- Body of a self-cooled servo motor; holds the stator and joins the two end shields. 400 a year.
- Datum: motor axis; z 0 at the mounting flange's face. The body spans z 11 to 338.
- Stator: 125.18 mm outside, z 64 to 244, fitted from the front; it must not turn under 50 N m at 90 °C.
- Shields: 126 mm spigots, 9 mm long, at both ends, each held by four M6 screws at x ±38, y ±62.
- Four M10 mounting screws at x and y ±58.3, with 16 mm heads, are driven from behind along the body.
- An M8 lifting eye with a 13 mm shank screws into one side.
- Room across: 160 mm square.

One section over 327 mm calls for an extrusion, sawn and bored from both ends. Aluminium 6063 also leads the stator's heat out.

The section is 145 mm square with notched corners. A full square would cover the M10 screws; the notches leave their heads about 2 mm clear.

The front is bored to 126 mm up to z 60, so the stator drops in freely before it meets its 125 mm seat. It stops on a 122 mm step at z 244. The 0.18 mm shrink loses about 0.10 mm at 90 °C, and friction over the 180 mm seat still holds far more than 50 N m, so there is no pin.

In the middle of the eye's side the wall is only 10 mm. The lifting eye therefore sits 39 mm off centre, where the metal takes a 15 mm thread.

CAD program (CadQuery, mm):

```python
"""Stator housing."""

from math import radians, tan
import cadquery as cq

EDGE = 0.5  # lead-in chamfer
SQUARE, FACE_WIDTH, NOTCH_R = 145, 96, 8
CHANNEL, FLUTE, FLUTES = (36, 2.5), (3, 0.6), (25, 33, 41)  # width and depth of the lengthwise grooves
SHIELD_THICK = 11
BODY_END = 338
SPIGOT_D, SPIGOT_LENGTH, BODY_BORE = 126, 9, 122
TIE_SCREWS, TIE_THREAD, TIE_DEPTH = [(a * 38, b * 62) for a, b in ((1, 1), (-1, 1), (-1, -1), (1, -1))], 6, 18
EYE_Y, EYE_Z, EYE_THREAD, EYE_DEPTH = 39, 64, 8, 15
STATOR_D = 125
STACK_FROM = 64
STACK_TO = 244

COARSE = {3: 0.5, 4: 0.7, 5: 0.8, 6: 1, 8: 1.25, 10: 1.5, 16: 2}


def half_section(points):
    """A closed (r, z) outline, revolved about z."""
    return cq.Workplane("XZ").polyline(points).close().revolve(360, (0, 0, 0), (0, 1, 0))


def drill_depth(thread, depth):
    """How deep the full diameter of a blind thread's core hole goes."""
    return depth + 2 * COARSE[thread]


def drill_point(d):
    return d / 2 * tan(radians(20))


def tapped_hole(thread, depth):
    """A blind thread below z = 0, with its core hole and the drill's point."""
    core, floor = (thread - COARSE[thread]) / 2, drill_depth(thread, depth)
    return half_section([
        (0, 0), (thread / 2 + 0.2, 0), (thread / 2, -0.2), (thread / 2, -depth),
        (core, -depth), (core, -floor), (0, -floor - drill_point(2 * core)),
    ])


def tapped_holes(face, points, thread, depth):
    """Blind threads at the points of a workplane, going in against its normal."""
    hole = tapped_hole(thread, depth).val()
    return face.pushPoints(points).eachpoint(lambda loc: hole.moved(loc), True)


def motor_body():
    """The motor's square with its notched corners."""
    length = BODY_END - SHIELD_THICK
    base = cq.Workplane("XY", origin=(0, 0, SHIELD_THICK))
    return (
        base.rect(FACE_WIDTH, SQUARE).extrude(length)
        .union(cq.Workplane("XY", origin=(0, 0, SHIELD_THICK)).rect(SQUARE, FACE_WIDTH).extrude(length))
        .edges("|Z and (>X or <X or >Y or <Y)").fillet(1.5)
        .edges("|Z")
        .edges(cq.selectors.BoxSelector(
            (-FACE_WIDTH / 2 - 1, -FACE_WIDTH / 2 - 1, 0),
            (FACE_WIDTH / 2 + 1, FACE_WIDTH / 2 + 1, BODY_END),
        ))
        .fillet(NOTCH_R)
    )


def grooves(size, xs, corner):
    """Lengthwise grooves on top and underneath."""
    return (
        cq.Workplane("XY", origin=(0, 0, SHIELD_THICK))
        .pushPoints([(x, y) for x in xs for y in (SQUARE / 2, -SQUARE / 2)])
        .rect(size[0], 2 * size[1])
        .extrude(BODY_END - SHIELD_THICK)
        .edges("|Z").fillet(corner)
    )


spigot_r, stator_r, bore_r = SPIGOT_D / 2, STATOR_D / 2, BODY_BORE / 2
seat_from, seat_to = STACK_FROM - 4, BODY_END - SPIGOT_LENGTH - 1

STATOR_SEAT = half_section([
    (0, SHIELD_THICK),
    (spigot_r + EDGE, SHIELD_THICK),
    (spigot_r, SHIELD_THICK + EDGE),
    (spigot_r, seat_from),
    (stator_r, seat_from + EDGE),
    (stator_r, STACK_TO),
    (bore_r + EDGE, STACK_TO),
    (bore_r, STACK_TO + EDGE),
    (bore_r, seat_to - EDGE),
    (bore_r + EDGE, seat_to),
    (spigot_r, seat_to),
    (spigot_r, BODY_END - EDGE),
    (spigot_r + EDGE, BODY_END),
    (0, BODY_END),
])

front = cq.Workplane("XY", origin=(0, 0, BODY_END))
back = cq.Workplane(cq.Plane(origin=(0, 0, SHIELD_THICK), xDir=(1, 0, 0), normal=(0, 0, -1)))
side = cq.Workplane("YZ", origin=(SQUARE / 2, 0, 0))

housing = (
    motor_body()
    .cut(grooves(CHANNEL, [0], 0.8))
    .cut(grooves(FLUTE, [s * x for x in FLUTES for s in (-1, 1)], 0.4))
    .cut(STATOR_SEAT)
    .cut(tapped_holes(front, TIE_SCREWS, TIE_THREAD, TIE_DEPTH))
    .cut(tapped_holes(back, TIE_SCREWS, TIE_THREAD, TIE_DEPTH))
    .cut(tapped_holes(side, [(EYE_Y, EYE_Z)], EYE_THREAD, EYE_DEPTH))
)

result = housing
```
